Between a pusher aircraft's motor and its nylon tail, this piece carries 27 N of thrust and 0.6 N m, and has to keep the motor true and its heat off the nylon. From the propeller's axis: the motor is 36 mm across with four M3 threads on a 25 mm circle and, midway between them, four 8.6 mm openings on a 12 mm radius for its leads and air; the tail ends in a spigot 48.2 mm across and 7.5 mm long, behind a 51 mm body, and takes four M2.5 screws on a 21 mm radius, 30° either side of upright, driven from behind with the motor in place. The motor's leads pass forward with their 20.5 x 8 mm plug already on, cooling air passes aft, and we make 200 a year.

The spigot gives the centre, so the collar is a cup that slips over it: 52 mm outside, bored 48.5, with 0.15 mm of play all round. The four outer screws must not take the centre from it: 2.7 mm holes leave them only 0.1 mm each side, and they bind if the inserts melted into the nylon sit further out of place than that. So I drill those holes 3.1 mm, for 0.3 mm each side: with the cup hard against one side of the spigot, an insert can still be 0.15 mm out of place. Both diameters matter and 200 a year is few, so I turn it from 6061-T6 bar. Aluminium spreads the motor's heat, which a plastic collar would hold.

The floor is 2.5 mm thick. The motor is screwed on from inside the cup first. The four outer screws then go in past it: on a 21 mm radius their 4.5 mm heads clear the motor by 0.75 mm.

An upright slot of 34 x 10 mm lets the plug through, and two 8 mm holes beside it pass air. The slot still leaves about 2.2 mm of metal to the nearest motor screw. The torque comes to 0.6 / 0.021 = 29 N over four screws, so the floor has little to do.

The rear edge is chamfered 1 mm, the mouth 0.5 mm to find the spigot, and black anodising keeps off corrosion.

CAD program (build123d, mm):

```python
"""Motor collar. z runs aft along the propeller's axis from the face that the motor sits on; y is up."""

from build123d import *

PLAY = 0.15  # the cup stops this short of the tail's body, so that its floor seats on the spigot
COLLAR_SPREAD = 30
COLLAR_D, COLLAR_L = 52, 10
COLLAR_FLOOR, COLLAR_BORE, COLLAR_SCREWS, COLLAR_CHAMFERS = 2.5, 48.5, 21, (1, 0.5)
MOTOR_SCREWS = 12.5
AIR_HOLES = 13
AIR_D = 8
COLLAR_SLOT = (34, 10)
HIGH = (Align.CENTER, Align.CENTER, Align.MAX)
COLLAR_PLACES = [Pos(Vector(0, side * COLLAR_SCREWS).rotate(Axis.Z, turn * COLLAR_SPREAD)) for side in (1, -1) for turn in (-1, 1)]

with BuildPart() as collar:
    Cylinder(COLLAR_D / 2, COLLAR_L - PLAY, align=HIGH)
    chamfer(collar.edges().group_by(Axis.Z)[-1], COLLAR_CHAMFERS[0])
    with Locations((0, 0, -COLLAR_FLOOR)):
        Cylinder(COLLAR_BORE / 2, COLLAR_L, align=HIGH, mode=Mode.SUBTRACT)
    chamfer(collar.edges().group_by(Axis.Z)[0].sort_by(SortBy.RADIUS)[0], COLLAR_CHAMFERS[1])
    with BuildSketch():
        SlotOverall(*COLLAR_SLOT, rotation=90)
    extrude(amount=-COLLAR_FLOOR, mode=Mode.SUBTRACT)
    with PolarLocations(AIR_HOLES, 2):
        Hole(AIR_D / 2)
    with PolarLocations(MOTOR_SCREWS, 4, 45):
        Hole(3.2 / 2)
    with Locations(*COLLAR_PLACES):
        Hole(3.1 / 2)  # wide for M2.5, so that the spigot sets the centre and not the screws

result = collar.part
```
